A conveyor's idler roller hangs between two end plates, and its belt is tightened by moving the roller's fixed axle. Each end of the axle needs a carrier that slides on the plate's inner face: 2,000 a year.

Datum: axle centre in working position, plus toward the belt's middle. The axle ends in an 8.95 mm pin, 4.5 mm long, and pulls with 720 N toward plus. It must travel 11 mm outward and 19 mm inward.

The plate is 5 mm thick. It has a slot 6.6 mm high from −14 to +78, and a window 16.6 mm high from +58 to +100. An M5 bolt, 35 mm long, pushes from the window's far end, with its axis 3.5 mm outside the plate's inner face.

The turning roller leaves 7 mm beside the plate. Once set, the carrier must stay locked and must not tilt.

Only 7 mm is free beside the plate, so the carrier is a flat bar 6 mm thick, 16 mm high and 90 mm long. It needs short, strong threads, so I mill it from bright mild steel.

The axle's pin sits in a reamed 9 mm hole. Two M6 threads, 22 and 50 mm from it, take screws through the plate's slot and lock the bar. Being 28 mm apart, they also keep it from tilting.

At the inner end a lug 8 mm long stands 8 mm out into the window. With 0.3 mm of play above and below, it guides the bar. The M5 bolt threads through it, and turning the bolt out pushes the axle outward. The lug stays inside the window at both ends of travel. With the axle right inward, though, the bolt reaches over the inner M6 hole, so that screw goes in only once the belt is tight, and comes out before it is slackened.

Between pin and lug, the weakest section is at an M6 hole: 720 / ((16 - 6) x 6) = 12 MPa. The bolt also pushes 3.5 + 3 = 6.5 mm off the middle of the bar's thickness, and bends it there by up to 720 x 6.5 / ((16 - 6) x 6² / 6) = 78 MPa, which makes 90 MPa in all. At the lug's root, 720 x 3.5 / (16 x 8² / 6) gives 15 MPa. Both are well below the 235 MPa at which S235 yields.

The part in FreeCAD (millimetres):

```python
"""Tension slider. It carries one end of the idler's axle; z = 0 lies on the end plate, and the lug stands in its window.
x = 0 is the belt's middle, so the brief's datum, the axle's centre, lies at x = -205."""

import FreeCAD as App
import Part
from FreeCAD import Vector

ROLLER_Y = 205
CLAMP_YS = (-183, -155)  # the screws that hold the idler's sliders
SLIDER_Y0, SLIDER_Y1, SLIDER_H, SLIDER_T, LUG_L, LUG_T = -217, -127, 16, 6, 8, 14
JACK_OUT = 3.5
PIN_D = 9


def drill(x, diameter):
    """Plain hole along z, right through the slider."""
    return Part.makeCylinder(diameter / 2, SLIDER_T + 2, Vector(x, 0, -SLIDER_T - 1))


slider = Part.makeBox(SLIDER_Y1 - SLIDER_Y0, SLIDER_H, SLIDER_T,
                      Vector(SLIDER_Y0, -SLIDER_H / 2, -SLIDER_T))
lug = Part.makeBox(LUG_L, SLIDER_H, LUG_T,
                   Vector(SLIDER_Y1 - LUG_L, -SLIDER_H / 2, -SLIDER_T))
slider = slider.fuse(lug).removeSplitter()

slider = slider.cut(drill(-ROLLER_Y, PIN_D))
for y in CLAMP_YS:
    slider = slider.cut(drill(y, 6))  # M6
slider = slider.cut(Part.makeCylinder(5 / 2, LUG_L + 2, Vector(SLIDER_Y1 - LUG_L - 1, 0, JACK_OUT),
                                      Vector(1, 0, 0)))  # M5

result = slider
Part.show(result)
```
